- A blue accent on the right of a toy robot's waist. It is decoration only, but children pick at it.
- Datum: the robot's centre plane and the floor. All positions are to the robot's right, then up.
- It lies on the trunk's front skin, a doubly curved surface supplied as data, with a 1.8 mm wall.
- The skin has two holes, 3.07 mm at the surface, at (14, 203) and (26, 208), running straight back.
- Raised neighbours: a buckle edge at 7.5 mm from the centre, and a belt whose top edge runs through (8, 195), (19.2, 197.4), (25.4, 199.8) and (33.5, 204.6).
- Above it, a groove runs through (10, 211.5), (17, 211.5) and (26, 223) and must stay visible.
- Indoor use, with drops from a table.
- 100,000 a year.

The trim carries no load, so it only has to fit the curve, stay on and keep its colour. Blue ABS, injection moulded, needs no paint and can be cemented to the trunk.

The plate is 1.1 mm thick and follows the skin with a 0.15 mm gap under it for cement. Its outline keeps about 1 mm or more from the buckle and the belt, and its top edge, which rises from 209 to 218 mm, stays about 2 mm or more below the groove.

Two tapered pegs, about 3.0 mm where they enter the 3.07 mm holes, place it and stop it from turning. They reach 4.5 mm below the skin, well through the wall, and their tips have a lead-in. Plate and pegs draw in the same straight direction, so the mould needs no slides; its parting follows the hollow face.

Solid pegs, at 3.0 mm about 2.7 times as thick as the plate, would each leave a sink mark on the visible face. So each peg has a blind hole from its tip up to the plate's hollow face, 1.7 mm wide there and 1.8 mm at the tip. This leaves it a wall of about 0.65 mm at the plate, 59% of the plate's thickness and just within the usual 60%. The hole's end follows the hollow face, so the plate keeps its 1.1 mm, and the lead-in is only 0.3 mm long, so that a rim of about 0.25 mm stays round the hole at the tip.

CAD program (CadQuery, mm):

```python
"""Right waist trim.

x runs to the robot's left, y to its back and z up from the floor. The outline and pegs are drawn for the left trim and mirrored, so the right one lies at minus x."""

import math
import cadquery as cq

DRAFT = math.tan(math.radians(1.5))
FINE_DRAFT = math.tan(math.radians(0.6))  # the plate's edge and the pegs
GAP = 0.15  # under an armour plate
THICKNESS = 1.1
PEG_D, PEG_LENGTH, PEG_LEAD = 3.2, 4.5, 0.3

# The trunk's sections: z, x from, to, y from, to, fullness; fullness 2 is an ellipse and 6 nearly square
TRUNK = [
    (187, -39, 39, -28, 25, 2.7),
    (198, -39, 39, -29, 26, 2.7),
    (208, -37, 37, -29, 26, 2.7),
    (218, -39, 39, -32, 27, 2.7),
    (229, -45, 45, -36, 29, 2.8),
    (242, -49, 49, -38, 30, 2.9),
    (256, -49, 49, -38, 30, 3),
    (269, -47, 47, -34, 30, 3.2),
    (279, -46, 46, -27, 27, 3.6),
    (287, -44, 44, -18, 23, 4)]
END_RADIUS = 3
# Swells on the front: z, x, half length, half width, height
SWELLS = [(249, x, 23, 24, 4) for x in (-27, 27)] + [(231, 0, 24, 20, 3)]
WAIST_TRIM = [(8.5, 209), (18, 209), (26, 218), (30.5, 216.5), (33, 206), (25, 201), (19, 198.5), (8.5, 196)]
WAIST_PEGS = [(14, 203), (26, 208)]
PEG_CORE_D = 1.7  # a blind hole in each peg, against sink marks


def polar(r, angle, centre=(0, 0)):
    return (centre[0] + r * math.cos(math.radians(angle)), centre[1] + r * math.sin(math.radians(angle)))


def heading(a, b):
    return math.degrees(math.atan2(b[1] - a[1], b[0] - a[0]))


def beside(path, by):
    """An open path moved to its right."""
    ways = [heading(a, b) for a, b in zip(path, path[1:])]
    turns = [(a, (b - a + 180) % 360 - 180) for a, b in zip(ways[:1] + ways, ways + ways[-1:])]
    return [polar(by / math.cos(math.radians(t / 2)), a + t / 2 - 90, p) for p, (a, t) in zip(path, turns)]


def evenly(points, measure, count):
    """count + 1 points along a fine run of points, at even steps of the measure."""
    run = [0]
    for step in measure:
        run.append(run[-1] + step)
    out, i = [], 1
    for k in range(count + 1):
        s = run[-1] * k / count
        while i < len(points) - 1 and run[i] <= s:
            i += 1
        t = (s - run[i - 1]) / (run[i] - run[i - 1])
        out.append(tuple(u + (v - u) * t for u, v in zip(points[i - 1], points[i])))
    return out


def paces(curve, bend):
    """The steps along a plane curve, counted longer where it bends."""
    ways = [math.radians(heading(a, b)) for a, b in zip(curve, curve[1:])]
    return [math.hypot(math.dist(a, b), bend * ((w - v + math.pi) % math.tau - math.pi))
            for a, b, v, w in zip(curve, curve[1:], ways[:1] + ways, ways)]


def row(s):
    """The trunk's section at any height."""
    rates = [[(v - u) / (b[0] - a[0]) for u, v in zip(a, b)] for a, b in zip(TRUNK, TRUNK[1:])]
    slopes = [rates[0], *([2 * p * q / (p + q) if p * q > 0 else 0 for p, q in zip(a, b)] for a, b in zip(rates, rates[1:])), rates[-1]]
    k = min(max(sum(r[0] <= s for r in TRUNK) - 1, 0), len(TRUNK) - 2)
    h = TRUNK[k + 1][0] - TRUNK[k][0]
    t = (s - TRUNK[k][0]) / h
    return [(1 + 2 * t) * (1 - t) ** 2 * a + t * (1 - t) ** 2 * h * p + t * t * (3 - 2 * t) * b + t * t * (t - 1) * h * q
            for a, b, p, q in zip(TRUNK[k], TRUNK[k + 1], slopes[k], slopes[k + 1])]


def closing(tip, way):
    """The rows of a closed end, from its tip inward."""
    rows = []
    for k in range(60):
        f = math.sin(math.radians(1.5 * k))
        r = row(tip + way * END_RADIUS * (1 - math.sqrt(1 - f * f)))
        rows.append((r[0], *(v - math.copysign(END_RADIUS * (1 - f), v) for v in r[1:5]), r[5]))
    return rows


def stations():
    first, last = TRUNK[0][0], TRUNK[-1][0]
    a, b = first + END_RADIUS, last - END_RADIUS
    fine = [*closing(first, 1), *(row(a + (b - a) * k / 200) for k in range(201)), *closing(last, -1)[::-1]]
    measure = paces([(r[0], (r[2] - r[1] + r[4] - r[3]) / 4) for r in fine], 9)
    return evenly(fine, measure, min(max(round(sum(measure) / 4), 20), 44))


def make_net():
    """Points on the trunk's front half, with their outward normals."""
    first, last = TRUNK[0][0], TRUNK[-1][0]
    net = []
    for s, _, half, front, _, n in stations():
        high, curve = -front, []
        for k in range(241):
            c, r = -math.cos(math.pi * k / 240), math.sin(math.pi * k / 240)
            size = (abs(c) ** n + abs(r) ** n) ** (-1 / n)
            curve.append(((half - min(DRAFT * high, half / 4) * r * size) * c * size, high * r * size))
        line = []
        for v, w in evenly(curve, paces(curve, (half + high) / 7), 24):
            rise = sum(h * max(1 - ((s - a) / la) ** 2 - ((v - b) / lb) ** 2, 0) ** 2 for a, b, la, lb, h in SWELLS)
            line.append(cq.Vector(v, -(w + rise * w / high), s - DRAFT * w * (2 * s - first - last) / (last - first)))
        net.append(line)

    normals = []
    for i, line in enumerate(net):
        below, above = net[max(i - 1, 0)], net[min(i + 1, len(net) - 1)]
        normals.append([(line[min(j + 1, 24)] - line[max(j - 1, 0)]).cross(above[j] - below[j]).normalized() for j in range(25)])
    return net, normals


NET, NORMALS = make_net()


def skin(by=0):
    """The trunk's front half as a solid, larger by that much; it runs a little past the parting."""
    past = cq.Vector(0, 0.2, 0)
    sections = []
    for i, (line, normals) in enumerate(zip(NET, NORMALS)):
        points = [p + n * by for p, n in zip(line, normals)]
        points = [points[0] * 2 - points[1] + past, *points, points[-1] * 2 - points[-2] + past]
        if i in (0, len(NET) - 1):  # the ends are flat
            normal = (points[13] - points[0]).cross(points[-1] - points[0]).normalized()
            points = [p - normal * (p - points[0]).dot(normal) for p in points]
        sections.append(cq.Wire.assembleEdges([
            cq.Edge.makeSpline(points, parameters=list(range(27))),
            cq.Edge.makeLine(points[-1], points[0])]))
    return cq.Solid.makeLoft(sections)


def turned(at, profile):
    """A solid of revolution about a line along y, from (radius, y) points."""
    x, z = at
    return cq.Workplane("XY", origin=(x, 0, z)).polyline(profile).close().revolve(360, (0, 0, 0), (0, 1, 0))


def make_left_waist_trim():
    trunk, hollow, middle = skin(), skin(GAP), skin(GAP + THICKNESS / 2)

    # Armour that lies on the skin
    length = max(-r[3] for r in TRUNK) + 9
    ring = [WAIST_TRIM[-1], *WAIST_TRIM, WAIST_TRIM[0]]
    trim = (
        cq.Workplane("XZ")
        .polyline(WAIST_TRIM).close()
        .workplane(offset=length)
        .polyline(beside(ring, FINE_DRAFT * length)[1:-1]).close()
        .loft(ruled=True)
        .intersect(skin(GAP + THICKNESS))
        .cut(hollow)
    )

    # The level at which each peg's axis leaves the trunk
    levels = [min(v.Y for v in cq.Edge.makeLine(cq.Vector(x, -1, z), cq.Vector(x, -length, z)).intersect(trunk).Vertices())
              for x, z in WAIST_PEGS]

    # Drafted pegs with a lead-in at the tip
    for at, level in zip(WAIST_PEGS, levels):
        root, tip = level - 2 * PEG_LENGTH, level + PEG_LENGTH
        end = PEG_D / 2 - FINE_DRAFT * (tip - root)
        peg = turned(at, [(0, root), (PEG_D / 2, root), (end, tip - PEG_LEAD), (end - PEG_LEAD, tip), (0, tip)])
        trim = trim.union(peg.intersect(middle))

    # The cores widen toward the pegs' tips, and end on the plate's hollow face
    for at, level in zip(WAIST_PEGS, levels):
        root, tip = level - 1, level + PEG_LENGTH + 0.1
        core = turned(at, [(0, root), (PEG_CORE_D / 2, root), (PEG_CORE_D / 2 + FINE_DRAFT * (tip - root), tip), (0, tip)])
        trim = trim.cut(core.intersect(hollow))
    return trim


result = make_left_waist_trim().mirror("YZ")
```
